The transformer module of an outdoor substation has two long walls of 1.5 mm ribbed steel sheet, each between two 60 x 60 mm corner posts that stand 2880 mm apart, face to face. This part finishes the top of one wall. The posts end 2490 mm above the ground, the sheet 4 mm lower, and the sheet's outer face lies 4 mm behind the posts' faces. When the loaded module is lifted, the wall acts as a girder web and this part as its upper chord, with 8 kN of compression along it. On one of the two walls a 4 mm flashing meets the outer face, with its edge 25 mm below the top. It stands outdoors under the roof's edge; 80 are needed a year.

The chord must not bow sideways, because the thin sheet holds it only up and down. I take rolled angle, 50 x 50 x 4 in S235, and saw it to 2880 mm to fit between the posts. One leg lies over the sheet's top edge and reaches 50 mm inward. The other hangs outside the sheet and fills the 4 mm step, so it ends flush with the posts and gives the flashing a face to be welded to. As the sheet stands, its top edge fouls the rolled angle's root radius of 7 mm, which the program leaves out. Before the wall is made, that edge must be cut 7 mm lower where it lies flat against the hanging leg, and run out to full height on the flanks of the ribs, which are folded inward.

The section has 384 mm², so 8 kN is only 21 MPa. Buckling decides the size: with about 90,000 mm⁴ sideways, π²EI/L² is 22 kN, nearly three times the load. A 30 x 30 x 3 angle would buckle at about 3.5 kN. Stock angle needs no folding, and welding to posts and sheet closes the joint against rain.

The part in FreeCAD (millimetres):

```python
"""Bay eave, drawn upside down: its top lies on z = 0, its outer face on y = 0, and the hanging leg points up. The root radius is left out."""

import FreeCAD as App
import Part
from FreeCAD import Vector

POST = 60
EAVE, EAVE_T = 50, 4  # angle along the top of each wall
BAY_W = 3000

length = BAY_W
span = length - 2 * POST

points = [(0, 0), (EAVE, 0), (EAVE, EAVE_T), (EAVE_T, EAVE_T), (EAVE_T, EAVE), (0, EAVE), (0, 0)]
outline = Part.makePolygon([Vector(-span / 2, y, z) for y, z in points])
angle = Part.Face(outline).extrude(Vector(span, 0, 0))

result = angle
Part.show(result)
```
